Background: a robot's carriage is driven by a gearbox whose pinion runs on a rack. This part joins the gearbox to the carriage, and lets a fitter set the play between the teeth.

Requirements, from the gearbox's axis:
- Gearbox above: a 226 × 146 flange, 15 thick, for M10 screws at (±102, ±45), with a 130 mm spigot that stands 12 mm down.
- Carriage below: a flat steel plate with M12 threads at (±113, ±83) and a 100 mm hole for the pinion.
- The pinion pushes along the rack with up to 11.5 kN, about 65 mm under the gearbox's flange, and is pressed away from it with 4.2 kN.
- The play must be adjustable by at least 0.5 mm either way with gearbox and motor in place.
- 400 a year.

Adjustment with the gearbox on decides the layout. The M12 screws to the carriage must be reachable beside the flange, so the plate is 260 × 200 mm and their heads clear the flange by 1 mm. Their 13.5 mm holes let the whole drive shift 0.75 mm either way before they are tightened.

It is 15 mm S235, laser-cut, then drilled, tapped and painted. That thickness swallows the 12 mm spigot, in a 130.5 mm bore, and keeps it 3 mm off the carriage. It also gives the M10 screws a thread in the plate, so they need no nuts underneath.

Only friction holds the setting. So the paint is masked off wherever the plate touches the carriage, the gearbox or a screw's head, and the carriage is left bare under it: paint there would creep and slacken the screws. The pinion's two forces add up to 12.2 kN. Four M12 screws at 50 kN each, with a friction of 0.15, hold 30 kN.

The model, in CadQuery:

```python
"""Drive plate. It is shifted within its screws' play to set the pinion's backlash."""

import cadquery as cq

CLEARANCE = {3: 3.4, 4: 4.5, 5: 5.5, 6: 6.6, 8: 9, 10: 11, 12: 13.5, 16: 17.5, 20: 22, 24: 26}
DRIVE_PLATE = (260, 200, 15)
DRIVE_PLATE_SCREWS = (226, 166)  # M12
GEARBOX_SCREWS = (204, 90)  # M10

result = (
    cq.Workplane("XY")
    .box(*DRIVE_PLATE, centered=(True, True, False))
    .edges("|Z")
    .fillet(8)
    .faces(">Z")
    .workplane(origin=(0, 0, DRIVE_PLATE[2]))
    .tag("top")
    .hole(130.5)
    .workplaneFromTagged("top")
    .rarray(*DRIVE_PLATE_SCREWS, 2, 2)
    .hole(CLEARANCE[12])
    .workplaneFromTagged("top")
    .rarray(*GEARBOX_SCREWS, 2, 2)
    .hole(10)
)
```
